This link joins a packing robot's shoulder to its elbow. Datum: shoulder axis on the shoulder reducer's output face, x toward the elbow, z away from the reducer.

- Shoulder reducer: 50 mm register, six M12 on 96, 8 mm dowel at x 48.
- Elbow reducer at x 620, face at z −7: 40 mm register, six M10 on 70, dowel at x 655. Both reducers have their screws in pairs, 20° either side of 60°, 180° and 300° from x.
- A shaft flange, 90 mm with a 20 mm spigot, shares the elbow's screws from the far side, at z 13.
- Cables enter at the shoulder from outside and leave inward by an M32 gland at x 365.
- Neighbouring stops sweep up to z 16.
- An M5 screw at x 125 holds the cables' conduit, and another at the shoulder an earth lead. Each reducer's grease leaves by an M6 plug. Two 6 mm holes, open toward the reducers, take the pins that zero the encoders against the neighbouring parts: the shoulder's at x 18.75, y −121, the elbow's in the end of the buffer's peg.
- Two buffer blocks, seated at x −4.5 and x 42, strike along x at y −113, z 4, with 28 kN in a crash. A buffer sleeve for a 24 mm peg sits 90 mm from the elbow axis, 14° below the line back to the shoulder.

Shoulder torque peaks at 1,029 N m. Weight counts. 200 a year.

Weight and a hollow cable way point to a cored sand casting in A356, aged to T6, with 6 mm walls. The arm is 160 mm wide at the shoulder, 114 at the waist and 118 at the elbow. As a closed box, the waist would see only about 25 MPa under the full 1,029 N m.

Open pockets at both ends give access to the reducer screws. Raised bosses reach down to the two reducers, while most of the inner face stays at z 20, 4 mm clear of the passing stops. Each reducer is centred by a spigot, and its dowel sits in a radial slot, so only the spigot sets the position.

The buffers sit on a tail cast to the hub. Its gusset fans out over the reducer's screws to spread the 28 kN. The peg is milled from a cast boss. Faces to be machined carry 3 mm of stock.

The model, in CadQuery:

```python
"""Lower arm. Here z is the brief's z plus 55: the shoulder reducer's output face lies at z 55."""

import math
import cadquery as cq


def polar(r, angle, about=(0, 0)):
    return (about[0] + r * math.cos(math.radians(angle)), about[1] + r * math.sin(math.radians(angle)))


PITCH = {5: 0.8, 6: 1}
CLEAR = {5: 5.5, 10: 11, 12: 13.5}
CORE = {5: 4.2, 6: 5}
RUN_OUT = 2                 # pitches drilled past a blind thread
DRILL_POINT, JIG_POINT = 140, 118
DRAFT = 1.2                 # of all sand castings
STOCK = 3                   # on their machined faces
LEAD_IN = 0.5
PLAY = 0.04                 # on the diameter of a spigot
ZERO_D = 6                  # a pair of reamed holes across each axis takes the pin by which its encoder is zeroed
LOWER_L = 620
PAIRS = [a + b for a in (60, 180, 300) for b in (-20, 20)]
SHOULDER_PCD, SHOULDER_REGISTER = 96, 50
ELBOW_PCD, ELBOW_REGISTER = 70, 40
REGISTER_H = 4
DOWEL_D = 8
SLOT_L, SLOT_W = DOWEL_D + 2, DOWEL_D + PLAY        # a spigot centres each carrier; its dowel only clocks it, in a slot that points at the spigot
PEG_D = 24
PEG_Z = (47, 73)
PEG_R = 90
ARM_PEG_ANGLE = 194
ARM_SEAT = 55               # the shoulder reducer's output face
GLAND_PAD = 46
GLAND_CORE = 25
HUB_R, HEAD_R, WAIST_R, ARM_WALL, ARM_EDGE = 80, 59, 5000, 6, 8
ARM_BACK, ARM_PARTING, ARM_FACE = 75, 92, (135, 110)    # inner face; outer face at the shoulder and at the elbow
GLAND_SEAT = ARM_BACK - 4
ELBOW_SEAT, HUB_FLOOR, HEAD_FLOOR = 48, 75, 68
HUB_POCKET_R, HEAD_POCKET_R, PEAR_R, PEAR_L, PEAR_FLOOR = 72, 48, 33, 76, 86
HUB_SEAT = (64, 128)        # the ring on which the hub screws bear
ARM_EXIT = (365, 0)
TAIL_X, TAIL_R, TAIL_Z, TAIL_WEB_Z = (-4.5, 42), (97, 128), (48, 70), 56      # the lug that carries the shoulder's buffers
TAIL_ROOT, TAIL_FAN, TAIL_GUSSET = 45, (-50, 62), [(77, 118), (104, 86), (124, TAIL_Z[1])]      # its gusset fans out into the hub: radius and height of its ridge
ARM_PEG = polar(PEG_R, ARM_PEG_ANGLE, (LOWER_L, 0))

# sets of holes: way out of the mouth, level of the mouth, spots, diameter, depth, kind
HUB_HOLES = ("-Z", ARM_SEAT, [polar(SHOULDER_PCD / 2, a) for a in PAIRS], CLEAR[12], HUB_FLOOR - ARM_SEAT, "through")
HEAD_HOLES = ("-Z", ELBOW_SEAT, [polar(ELBOW_PCD / 2, a, (LOWER_L, 0)) for a in PAIRS], CLEAR[10], HEAD_FLOOR - ELBOW_SEAT, "through")
HUB_SLOT = (SHOULDER_PCD / 2, 0, ARM_SEAT)
HEAD_SLOT = (LOWER_L + ELBOW_PCD / 2, 0, ELBOW_SEAT)
SLOT_DEPTH = 12
HUB_GREASE_TAP = ("+Z", HUB_FLOOR + STOCK, [(0, 0)], 6, HUB_FLOOR + STOCK + REGISTER_H - ARM_SEAT, "through")
STUB_HOLE_D, STUB_HOLE_DEPTH = 20, HEAD_FLOOR - ELBOW_SEAT + REGISTER_H
HEAD_GREASE_WAY = ("-Y", 2 - HEAD_R, [(LOWER_L - 6, 56)], CORE[6], HEAD_R - 7, "through")        # the elbow's outlet, from the room behind the stub shaft
HEAD_GREASE_TAP = ("-Y", 2 - HEAD_R, [(LOWER_L - 6, 56)], 6, 11, "tap")
HOLDER_HOLE = ("-Z", ARM_BACK, [(125, 0)], CLEAR[5], ARM_WALL, "through")      # for the conduit's holder
ARM_EXIT_TAP = ("-Z", GLAND_SEAT, [ARM_EXIT], 32, 4 + ARM_WALL, "through")
ARM_EARTH_TAP = ("+Z", HUB_FLOOR, [polar(SHOULDER_PCD / 2, 120)], 5, 11, "tap")
TAIL_TAPS = [(way + "X", level, [(15 - TAIL_R[1], sum(TAIL_Z) / 2)], 5, 12, "tap") for way, level in zip("-+", TAIL_X)]
TAIL_ZERO = ("-Z", TAIL_Z[0], [(sum(TAIL_X) / 2, 7 - TAIL_R[1])], ZERO_D, 10, "jig")
PEG_ZERO = ("-Z", PEG_Z[0], [ARM_PEG], ZERO_D, 12, "jig")
STUB_D = 90


def mouths(way, level, spots):
    """A place at the mouth of each hole, z pointing out of it."""
    k = "XYZ".index(way[1])
    normal = tuple(int(way[0] + "1") * (i == k) for i in range(3))
    x_dir = (0, 1, 0) if k == 0 else (1, 0, 0)
    return [cq.Location(cq.Plane((*spot[:k], level, *spot[k:]), x_dir, normal)) for spot in spots]


def turned(*points):
    """The solid that these (radius, z) corners make about Z."""
    return cq.Workplane("XZ").polyline(points).close().revolve(360, (0, 0, 0), (0, 1, 0))


def drill(part, *sets):
    """Cuts these sets of holes into the part."""
    for way, level, spots, d, depth, kind in sets:
        r = d / 2
        points = [(0, 0), (r, 0), (r, -depth)]
        if kind == "through":
            points += [(0, -depth)]
        elif kind == "tap":
            core, deep = CORE[d] / 2, depth + RUN_OUT * PITCH[d]
            points += [(core, -depth), (core, -deep), (0, -deep - core / math.tan(math.radians(DRILL_POINT / 2)))]
        else:
            points += [(0, -depth - r / math.tan(math.radians(JIG_POINT / 2)))]
        cutter = turned(*points).val()
        for place in mouths(way, level, spots):
            part = part.cut(cutter.moved(place))
    return part


def dowel_slot(part, mouth):
    """Cuts the room of a carrier's dowel: a slot along X, with a lead-in."""
    slot = cq.Workplane("XY", origin=mouth).slot2D(SLOT_L, SLOT_W).extrude(SLOT_DEPTH)
    lead = cq.Workplane("XY", origin=mouth).slot2D(SLOT_L + 2 * LEAD_IN, SLOT_W + 2 * LEAD_IN).extrude(LEAD_IN, taper=45)
    return part.cut(slot).cut(lead)


def skim(level, spot, d, keep=0):
    """The cutter that faces a round pad from below; keep: the diameter of a spigot that is left standing."""
    r, depth = (keep - PLAY) / 2, STOCK + 7
    inner = [(r, 0), (r, LEAD_IN - REGISTER_H), (r - LEAD_IN, -REGISTER_H), (0, -REGISTER_H)] if keep else [(0, 0)]
    return turned(*inner, (0, -depth), (d / 2, -depth), (d / 2, 0)).translate((*spot, level))


def peg(spot):
    """The cutter that mills a cast boss down to the peg of a stop buffer."""
    (end, shoulder), r = PEG_Z, PEG_D / 2
    cutter = turned((0, end - 2 * STOCK), (PEG_D, end - 2 * STOCK), (PEG_D, shoulder), (r, shoulder), (r, end + LEAD_IN), (r - LEAD_IN, end), (0, end))
    return cutter.translate((*spot, 0))


def lean(height):
    return height * math.tan(math.radians(DRAFT))


def boss(level, spot, r, length):
    """A round boss with draft, from that level downward."""
    return cq.Solid.makeCone(r, r - lean(length), length, cq.Vector(*spot, level), cq.Vector(0, 0, -1))


def disc(spot, d, z0, z1):
    return cq.Workplane("XY", origin=(*spot, z0)).circle(d / 2).extrude(z1 - z0)


def waisted(z=0, inset=0):
    """The arm's side: hub and head, joined by two hollow arcs."""
    a, b = WAIST_R + HUB_R, WAIST_R + HEAD_R
    x = (a * a - b * b + LOWER_L ** 2) / (2 * LOWER_L)
    y = math.sqrt(a * a - x * x)
    hub, head = HUB_R - inset, HEAD_R - inset
    low = (x * hub / a, y * hub / a)
    high = (LOWER_L + (x - LOWER_L) * head / b, y * head / b)
    waist = y - WAIST_R - inset
    return (
        cq.Workplane("XY", origin=(0, 0, z))
        .moveTo(*low)
        .threePointArc((-hub, 0), (low[0], -low[1]))
        .threePointArc((x, -waist), (high[0], -high[1]))
        .threePointArc((LOWER_L + head, 0), high)
        .threePointArc((x, waist), low)
        .close()
    )


def beyond_face(sunk=0):
    """All that lies outside the arm's sloping outer face."""
    x0, x1 = -100, LOWER_L + 100
    z0, z1 = (ARM_FACE[0] - sunk + (ARM_FACE[1] - ARM_FACE[0]) * x / LOWER_L for x in (x0, x1))
    return (
        cq.Workplane("XZ", origin=(0, 200, 0))
        .polyline([(x0, z0), (x1, z1), (x1, 250), (x0, 250)])
        .close()
        .extrude(400)
    )


def pear(z, grown=0):
    """The pocket in the arm's head."""
    big, small = HEAD_POCKET_R + grown, PEAR_R + grown
    turn = math.degrees(math.acos((PEAR_R - HEAD_POCKET_R) / PEAR_L))
    top, low = (LOWER_L, 0), (LOWER_L - PEAR_L, 0)
    return (
        cq.Workplane("XY", origin=(0, 0, z))
        .moveTo(*polar(big, -turn, top))
        .threePointArc(polar(big, 0, top), polar(big, turn, top))
        .lineTo(*polar(small, turn, low))
        .threePointArc(polar(small, 180, low), polar(small, -turn, low))
        .close()
    )


def arm_tail():
    """Its gusset passes over the reducer's screws. A core forms it, so that it needs no draft."""
    (x0, x1), (inner, outer), (z0, z1) = TAIL_X, TAIL_R, TAIL_Z
    plan = (
        cq.Workplane("XY", origin=(0, 0, z0))
        .polyline([(x0, -outer), (x1, -outer), (x1, -inner), (TAIL_FAN[1], -TAIL_ROOT), (TAIL_FAN[0], -TAIL_ROOT), (x0, -inner)])
        .close()
        .extrude(ARM_FACE[0] - z0)
        .edges("|Z")
        .filter(lambda e: abs(e.Center().y + inner) < 1e-3)
        .fillet(8)
    )
    side = (
        cq.Workplane("YZ", origin=(-HUB_R, 0, 0))
        .polyline([(-outer, z1), (-outer, z0), (-inner, z0), (-inner, TAIL_WEB_Z), (-TAIL_ROOT, TAIL_WEB_Z), (-TAIL_ROOT, TAIL_GUSSET[0][1]), *((-r, z) for r, z in TAIL_GUSSET)])
        .close()
        .extrude(2 * HUB_R)
        .edges(cq.selectors.NearestToPointSelector((0, -inner, TAIL_WEB_Z)))
        .fillet(3)
    )
    return plan.intersect(side)


def lower_arm_body():
    """The lower arm as cast, solid."""
    body = (
        waisted().extrude(55, taper=DRAFT)
        .union(waisted().extrude(ARM_PARTING - ARM_BACK, taper=DRAFT).mirror("XY"))
        .translate((0, 0, ARM_PARTING))
        .cut(beyond_face())
    )
    body = body.faces("%PLANE").faces(">Z").edges().fillet(ARM_EDGE - 2)
    body = body.faces("<Z").edges().fillet(ARM_EDGE)
    for spot, r, seat, register in (((0, 0), HUB_R, ARM_SEAT, SHOULDER_REGISTER), ((LOWER_L, 0), HEAD_R, ELBOW_SEAT, ELBOW_REGISTER)):
        body = body.union(boss(ARM_BACK + ARM_EDGE + 2, spot, r - 1.5, ARM_BACK + ARM_EDGE + 2 + STOCK - seat))
        body = body.union(boss(seat, spot, register / 2 + STOCK, REGISTER_H + STOCK))
    return (
        body
        .union(boss(ARM_BACK + 1, ARM_EXIT, GLAND_PAD / 2, ARM_BACK + 1 + STOCK - GLAND_SEAT))
        .union(boss(ARM_BACK + 1, ARM_PEG, PEG_D / 2 + STOCK, ARM_BACK + 1 + STOCK - PEG_Z[0]))
        .union(arm_tail())
    )


def lower_arm_room():
    """The cable way, and the two pockets."""
    way = (
        waisted(ARM_BACK + ARM_WALL, ARM_WALL + 0.5)
        .extrude(70)
        .cut(beyond_face(ARM_WALL))
        .edges()
        .filter(lambda e: e.Length() > 100)
        .fillet(4)
    )
    middle = cq.Workplane("XY", origin=(30, 0, 100)).box(LOWER_L - 40 - 30, 400, 400, centered=(False, True, True))
    passage = (
        cq.Workplane("XY", origin=(LOWER_L - PEAR_L - PEAR_R - 12, 0, PEAR_FLOOR + 1))
        .box(PEAR_R + 12, 36, 17, centered=(False, True, False))
    )
    return (
        way.intersect(middle)
        .cut(pear(ARM_BACK, ARM_WALL).extrude(70))
        .union(passage)
        .union(disc((0, 0), 2 * HUB_POCKET_R, HUB_FLOOR + STOCK, ARM_FACE[0] + 5))
        .union(pear(PEAR_FLOOR).extrude(ARM_FACE[0] + 5 - PEAR_FLOOR))
        .union(disc((LOWER_L, 0), 2 * HEAD_POCKET_R - 2, HEAD_FLOOR + STOCK, PEAR_FLOOR + 1))
        .union(disc(ARM_EXIT, GLAND_CORE, GLAND_SEAT - STOCK, ARM_BACK + ARM_WALL + 2))
    )


arm = (
    lower_arm_body()
    .cut(lower_arm_room())
    .cut(skim(ARM_SEAT, (0, 0), 2 * HUB_R + 2, keep=SHOULDER_REGISTER))
    .cut(skim(ELBOW_SEAT, (LOWER_L, 0), 2 * HEAD_R + 2, keep=ELBOW_REGISTER))
    .cut(skim(GLAND_SEAT, ARM_EXIT, GLAND_PAD + 2))
    .cut(cq.Workplane("XY", origin=(0, 0, HUB_FLOOR)).circle(HUB_SEAT[1] / 2).circle(HUB_SEAT[0] / 2).extrude(STOCK + 1))
    .cut(disc((LOWER_L, 0), STUB_D + 2, HEAD_FLOOR, HEAD_FLOOR + STOCK + 1))
    .cut(peg(ARM_PEG))
)
arm = dowel_slot(arm, HUB_SLOT)
arm = dowel_slot(arm, HEAD_SLOT)
arm = drill(arm, HUB_HOLES, HEAD_HOLES, HUB_GREASE_TAP, HOLDER_HOLE, ARM_EXIT_TAP, ARM_EARTH_TAP, *TAIL_TAPS, TAIL_ZERO, PEG_ZERO, HEAD_GREASE_WAY, HEAD_GREASE_TAP)
stub_r = STUB_HOLE_D / 2
stub_bore = turned((0, 0), (stub_r + LEAD_IN, 0), (stub_r, -LEAD_IN), (stub_r, -STUB_HOLE_DEPTH), (0, -STUB_HOLE_DEPTH))
arm = arm.cut(stub_bore.translate((LOWER_L, 0, HEAD_FLOOR)))

result = arm
```
